This trim piece links hip and knee on the left of a toy skier. A child presses it on with a thumb and can pull it off.

Datum: the shoulder axis; x to the torso's back, y to its top, z out from the centre plane.

- Two split pegs at (0, -27.6) and (0, -42): 5.5 mm across, 6.2 over the barbs. They stand on a plinth at z 12; the barbs catch at z 17.9 and the tips end at 19.8. The barbs' backs are ramps at 35° to the peg's axis, so they let go under a firm pull.
- Knee post at (-21.9, -60.1): 3.6 mm across, ending at z 13.8.
- Torso side at z 11.5. The battery pack rises beside the pegs from x 9 backwards.
- The arm turns overhead; stay below z 23.
- No sharp edges; the peg tips must not stand out.
- 60,000 a year.

Pressing on with one thumb decides the peg holes. Each starts as a 20° funnel 1.2 mm long and 6.5 mm wide at its mouth, so it catches the 6.2 mm barbs and squeezes the prongs together. The hole then narrows to about 5.6 mm. Its far edge lies 0.1 mm below the barbs, which spring out into a 6.6 mm well. The well's rim at z 20.2 stands past the peg tips.

The cap round the pegs is 14.6 mm wide, which leaves 1.7 mm to the battery pack. From it a 4.4 mm link bends forward to an oval knee pad of 20.6 × 11 mm. A 3.8 mm socket under the pad slips over the knee post and steadies that end against sideways knocks.

It is moulded in ABS and hollowed from behind to walls of 1.2 to 1.5 mm, with a rib between the two peg holes.

The part in CadQuery (millimetres):

```python
"""Hip cover left."""

import math
import cadquery as cq

WALL = 1.5
RIB = 1.0
DRAFT = 1.0
PIN_DRAFT = 0.6
CATCH_PLAY = 0.1
KNEE_POST_D = 3.6
CASE_HALF = 11.5
PEG_Y = (-27.6, -42)
PEG_D = 5.5
PEG_CATCH = 17.9
PLINTH_HIGH = 0.5
CAP_D, CAP_TOP, CAP_WELL, COVER_WALL = 14.6, 20.2, 6.6, 1.2
FUNNEL_LONG, FUNNEL_ANGLE = 1.2, 20  # closes the pegs' prongs under a thumb
LINK_WIDE, LINK_BEND, LINK_ANGLE, LINK_LONG, LINK_TOP = 4.4, -55.3, 12.5, 22.4, 14
PAD, PAD_TOP = (20.6, 11), 15.4
COVER_FROM = CASE_HALF + 0.05
KNEE = (-LINK_LONG * math.cos(math.radians(LINK_ANGLE)), LINK_BEND - LINK_LONG * math.sin(math.radians(LINK_ANGLE)))


def polar(length, angle, start=(0, 0)):
    return start[0] + length * math.cos(math.radians(angle)), start[1] + length * math.sin(math.radians(angle))


def turned(profile, at=(0, 0)):
    """Corners (radius, z) revolved about the upright through at."""
    return cq.Workplane("XZ", origin=(*at, 0)).polyline(profile).close().revolve(360, (0, 0), (0, 1))


def stud(at, d, tip, root, taper=PIN_DRAFT, lead=0):
    """A round post or core pin, d across at its tip and wider toward its root. A negative lead flares the root."""
    way, r = math.copysign(1, root - tip), d / 2
    wide = r + abs(root - tip) * math.tan(math.radians(taper))
    end = [(wide, root + way * lead), (wide - lead, root)] if lead < 0 else [(wide, root)]
    return turned([(0, tip), (r, tip), *end, (0, root)], at)


def stadium(d, z0, z1, taper=0):
    return (
        cq.Workplane("XY", origin=(0, sum(PEG_Y) / 2, z0))
        .slot2D(PEG_Y[0] - PEG_Y[1] + d, d, 90)
        .extrude(z1 - z0, taper=taper)
    )


def knee_pad(inset, z0, z1):
    return (
        cq.Workplane("XY", origin=(*KNEE, z0))
        .ellipse(PAD[0] / 2 - inset, PAD[1] / 2 - inset, LINK_ANGLE)
        .workplane(offset=z1 - z0)
        .ellipse(PAD[0] / 2 - inset - 0.15, PAD[1] / 2 - inset - 0.15, LINK_ANGLE)
        .loft()
    )


def link(inset, z0, z1):
    """The bent link, moved in by inset and narrowing from z0 to z1."""
    half = LINK_WIDE / 2 - inset
    drop = half * math.tan(math.radians(45 - LINK_ANGLE / 2))
    top = PEG_Y[1] - 5 - inset
    end = polar(PAD[0] / 2 - 2 + inset, LINK_ANGLE, KNEE)
    inner, outer = (-half, LINK_BEND + drop), (half, LINK_BEND - drop)
    points = [(-half, top), inner, polar(half, LINK_ANGLE + 90, end), polar(half, LINK_ANGLE - 90, end), outer, (half, top)]
    outline = (
        cq.Sketch()
        .polygon(points + points[:1])
        .vertices(cq.selectors.NearestToPointSelector((*inner, 0)))
        .fillet(0.8 + inset)
        .reset()
        .vertices(cq.selectors.NearestToPointSelector((*outer, 0)))
        .fillet(4 - inset)
        .reset()
    )
    return cq.Workplane("XY", origin=(0, 0, z0)).placeSketch(outline).extrude(z1 - z0, taper=DRAFT)


def cover_hollows():
    return (
        link(COVER_WALL, COVER_FROM - 1, LINK_TOP - COVER_WALL)
        .cut(stadium(CAP_D, COVER_FROM - 1, CAP_TOP))
        .cut(knee_pad(-0.1, COVER_FROM - 1, PAD_TOP))
        .union(stadium(CAP_D - 2 * COVER_WALL, COVER_FROM - 1, CAP_TOP - WALL, taper=2))
        .union(knee_pad(COVER_WALL, COVER_FROM - 1, PAD_TOP - COVER_WALL))
    )


def make_hip_cover_left():
    seat = CASE_HALF + PLINTH_HIGH
    part = (
        stadium(CAP_D, COVER_FROM, CAP_TOP, taper=2).faces(">Z").edges().fillet(0.7)
        .union(link(0, COVER_FROM, LINK_TOP).faces(">Z").edges().fillet(0.6))
        .union(knee_pad(0, COVER_FROM, PAD_TOP).faces(">Z").edges().fillet(0.6))
        .cut(cover_hollows())
    )
    rib = (
        cq.Workplane(cq.Plane((0, sum(PEG_Y) / 2, CAP_TOP - 1), (1, 0, 0), (0, 0, -1)))
        .rect(RIB, PEG_Y[0] - PEG_Y[1])
        .extrude(CAP_TOP - 1 - (seat + 1), taper=PIN_DRAFT)
    )
    part = part.union(rib)
    for y in PEG_Y:
        part = (
            part.union(turned([(0, seat), (PEG_D / 2 + 1.4, seat), (CAP_WELL / 2 + 1, PEG_CATCH - 1), (CAP_WELL / 2 + 1.1, CAP_TOP - 1), (0, CAP_TOP - 1)], (0, y)))
            .cut(stud((0, y), PEG_D + 0.1, PEG_CATCH, seat))
            .cut(stud((0, y), PEG_D + 0.15, seat + FUNNEL_LONG, seat, FUNNEL_ANGLE))
            .cut(stud((0, y), CAP_WELL, PEG_CATCH - CATCH_PLAY, CAP_TOP, lead=-0.15))
        )
    return (
        part.union(stud(KNEE, KNEE_POST_D + 2, COVER_FROM, PAD_TOP - 0.5))
        .cut(stud(KNEE, KNEE_POST_D + 0.2, PAD_TOP - COVER_WALL, COVER_FROM, 0, -0.2))
    )


result = make_hip_cover_left()
```
